On the side of a robot's elbow, one removable part closes the cable room and carries the user's connections, which are plugged and unplugged by hand in dust and oil mist. In (y, z) from the elbow's axis, the opening's corners are (−130, 112), (−130, 229), (−72, 229), (−54, 211) and (−54, 112), the seat, which carries a 1 mm rubber gasket, spans y −146 to −39 and z 99 to 243 with the same corner cut, and M4 threads stand at (−138, 107), (−138, 235), (−68, 235), (−47, 210) and (−47, 107). It holds a cable boot centred on (−92, 134), with a 70 × 46 mm flange, a 32 mm passage and two M5 screws 54 mm apart in y, an M24 socket with a 40 mm flange and a 30 mm nut, an M16 air elbow with 19 mm hexagons, and a press-in M5 earth stud, its head flush outside; 300 a year.

Everything mounts through plain holes, so the part is a flat S235 plate, laser cut and powder coated. It is 3.04 mm thick to stand hand forces on the plugs without bowing off its gasket.

The boot takes the lower half. The socket goes above it at (−104, 206), in a 24.4 mm hole, and the air elbow at (−69, 170), in a 16.5 mm hole. That leaves nearly 4 mm between the air elbow's hexagon and the boot, and 19 mm between it and the socket.

All nuts must fall inside the opening. The tightest is the air fitting's, with 4 mm to the edge. The earth stud has a 5 mm hole at (−112, 172), between boot and socket. It is pressed in before the plate is coated, and its thread is masked, so that it earths the plate on bare metal.

The outline is 105 × 142 mm and overlaps the opening by 12 to 15 mm, with five 4.5 mm holes for the M4 screws.

The model, in CadQuery:

```python
"""Elbow plate, drawn flat: x and y here are y and z from the elbow's axis. z = 0 is the outer face, and z runs into the elbow."""

import cadquery as cq

CLEAR = {3: 3.4, 4: 4.5, 5: 5.5, 6: 6.6, 8: 9, 10: 11, 12: 13, 16: 18, 20: 22}

BOOT_HOLES = [(-27, 0), (27, 0)]
BOOT_BORE = 32
SIDE_PLATE = [(-145, 100), (-145, 242), (-65, 242), (-40, 217), (-40, 100)]
SIDE_HOLES = [(-138, 107), (-138, 235), (-68, 235), (-47, 210), (-47, 107)]


def shifted(points, by):
    return [(u + by[0], v + by[1]) for u, v in points]


SHEET_T = 3.04
AIR_D = 16
ELBOW_BOOT_AT, USER_SOCKET_AT, ELBOW_AIR_AT, USER_SOCKET_D = (-92, 134), (-104, 206), (-69, 170), 24
STUD_D = 5
SIDE_EARTH_AT = (-112, 172)
ELBOW_BOOT_HOLES = shifted(BOOT_HOLES, ELBOW_BOOT_AT)

plate = (
    cq.Workplane("XY")
    .polyline(SIDE_PLATE).close()
    .extrude(SHEET_T)
    .edges("|Z").fillet(4)
    .faces(">Z").workplane(origin=(0, 0, 0))
    .pushPoints(SIDE_HOLES).hole(CLEAR[4])
    .pushPoints([ELBOW_BOOT_AT]).hole(BOOT_BORE)
    .pushPoints([USER_SOCKET_AT]).hole(USER_SOCKET_D + 0.4)
    .pushPoints(ELBOW_BOOT_HOLES).hole(CLEAR[5])
    .pushPoints([ELBOW_AIR_AT]).hole(AIR_D + 0.5)
    .pushPoints([SIDE_EARTH_AT]).hole(STUD_D)
)

result = plate
```
